I need the piece that joins hip and ankle in the left leg of a 250 g walking robot.

Take the datum where the hip axis meets the hip horn's lower face: x outward, y rear, z up. That horn lies on top of your part, with a centre screw on the axis and a second screw at y = 12.5; both are 2 mm.

The ankle horn faces rearward at y = 18.5. Its axis runs along y at x = -3.3, z = -21. Its arm points up and ends 16 mm above the axis, with a 2 mm screw on the axis and another 12.5 mm above it.

The foot rolls 25 degrees either way about the ankle axis. Its flat top lies 6.4 mm below that axis and runs on under your part. The ankle servo, in front of its horn, swings up to 15 mm above the axis.

Either servo can stall at 0.18 N m. Indoor use. Quantity: 20 a year.

The two horn faces are square to each other, so an L joins them directly: a plate under the hip horn and one cheek behind the ankle horn. I print it in PLA on its edge. Every layer then holds the whole L, and the corner isn't a seam between layers.

It is 14 mm wide and 3 mm thick. Stall torque twists the plate, and the weakest place is beside a screw hole. Taking the two 5.85 x 3 mm strips there as separate, with 0.09 N m each, I get about 7 MPa, a small part of what printed PLA bears.

The ankle horn's arm ends at z = -5 and the plate's underside is at -3, so the inner corner has room for a 2 mm fillet.

The cheek ends 3.6 mm below the ankle axis. At 25 degrees of roll its outer corner would reach 7.6 mm toward the foot's top, which is only 6.4 mm away. I cut that corner off, 7 mm wide and 5.5 high. The four screw holes are 2.3 mm.

The part in CadQuery (millimetres):

```python
"""Left bracket."""

import cadquery as cq

M2_CLEAR = 2.3
HORN_SCREW_AT = 12.5
ANKLE_INSET = 3.3  # the ankle axis lies this far inside the hip axis
LEG_DROP = 21  # hip horn's face to the ankle axis
LEG_REACH = 18.5  # hip axis to the ankle horn's face
BRACKET_W, BRACKET_T, BRACKET_NOSE, BRACKET_FILLET = 14, 3, 3.2, 2
CHEEK_BELOW, CHEEK_RELIEF = 3.6, (7, 5.5)  # the corner cut away for the rolling foot

back, low = LEG_REACH + BRACKET_T, -LEG_DROP - CHEEK_BELOW
edge = BRACKET_W / 2
bracket = (
    cq.Workplane("YZ")
    .polyline([(-BRACKET_NOSE, 0), (-BRACKET_NOSE, -BRACKET_T), (LEG_REACH, -BRACKET_T), (LEG_REACH, low), (back, low), (back, 0)])
    .close()
    .extrude(BRACKET_W / 2, both=True)
    .edges(cq.selectors.NearestToPointSelector((0, LEG_REACH, -BRACKET_T)))
    .fillet(BRACKET_FILLET)
    .copyWorkplane(cq.Workplane("XZ", origin=(0, back, 0)))
    .polyline([(edge - CHEEK_RELIEF[0], low), (edge, low), (edge, low + CHEEK_RELIEF[1])])
    .close()
    .cutBlind(BRACKET_T)
    .pushPoints([(-ANKLE_INSET, -LEG_DROP), (-ANKLE_INSET, HORN_SCREW_AT - LEG_DROP)])  # ankle horn's screws
    .hole(M2_CLEAR, BRACKET_T)
    if False
    else cq.Workplane("YZ")
    .polyline([(-BRACKET_NOSE, 0), (-BRACKET_NOSE, -BRACKET_T), (LEG_REACH, -BRACKET_T), (LEG_REACH, low), (back, low), (back, 0)])
    .close()
    .extrude(BRACKET_W / 2, both=True)
    .edges(cq.selectors.NearestToPointSelector((0, LEG_REACH, -BRACKET_T)))
    .fillet(BRACKET_FILLET)
    .copyWorkplane(cq.Workplane("XZ", origin=(0, back, 0)))
    .polyline([(edge - CHEEK_RELIEF[0], low), (edge, low), (edge, low + CHEEK_RELIEF[1])])
    .close()
    .pushPoints([(-ANKLE_INSET, -LEG_DROP), (-ANKLE_INSET, HORN_SCREW_AT - LEG_DROP)])  # ankle horn's screws
    .circle(M2_CLEAR / 2)
    .cutBlind(BRACKET_T)
    .copyWorkplane(cq.Workplane("XY"))
    .pushPoints([(0, 0), (0, HORN_SCREW_AT)])  # hip horn's screws
    .hole(M2_CLEAR, BRACKET_T)
)

result = bracket
```
